The heater's leads pass from a hot plate's heated head down into its base. Give them a passage that spilt solvent in the tray cannot enter.

Heights run from the top of the tray's floor, which is 1.5 mm thick. The heater block's underside is 11 mm above; it must not touch your part. The deck's top is 21.5 mm below. There a silicone grommet, made for a 70 mm tube, reaches from 3 mm above the deck's top to 4.2 mm below it. The tray has a 70.4 mm hole, and the joint to it must be tight. Element tails, probe, earth rod and thermal cut-out hang through the middle, all within 32 mm of the axis. Acetone and isopropanol may stand against it. 300 a year.

The grommet fixes the outside at 70 mm, so a length of stainless steel 304 tube is sawn off, tumbled to take the sharp edges from the leads' path, and polished. Being 304, it can be welded all round to a stainless tray.

A 1.5 mm wall leaves a 67 mm bore, at least 1.5 mm clear of everything inside.

The length is 37 mm. The top stands 9.5 mm above the tray's floor as a dam, and stays 1.5 mm below the hot block. The lower end reaches 6 mm below the deck's top, 1.8 mm past the grommet, so the grommet grips over its full height.

The model, in FreeCAD:

```python
"""Lead tube, upright: z = 0 is its lower end, 27.5 mm below the top of the tray's floor."""

import FreeCAD as App
import Part
from FreeCAD import Vector

TUBE_D = 70
TUBE_BORE = 67
TUBE_L = 37
outside = TUBE_D
bore = TUBE_BORE
height = TUBE_L

sleeve = Part.makeCylinder(outside / 2, height)
sleeve = sleeve.cut(Part.makeCylinder(bore / 2, height + 2, Vector(0, 0, -1)))

result = sleeve
Part.show(result)
```
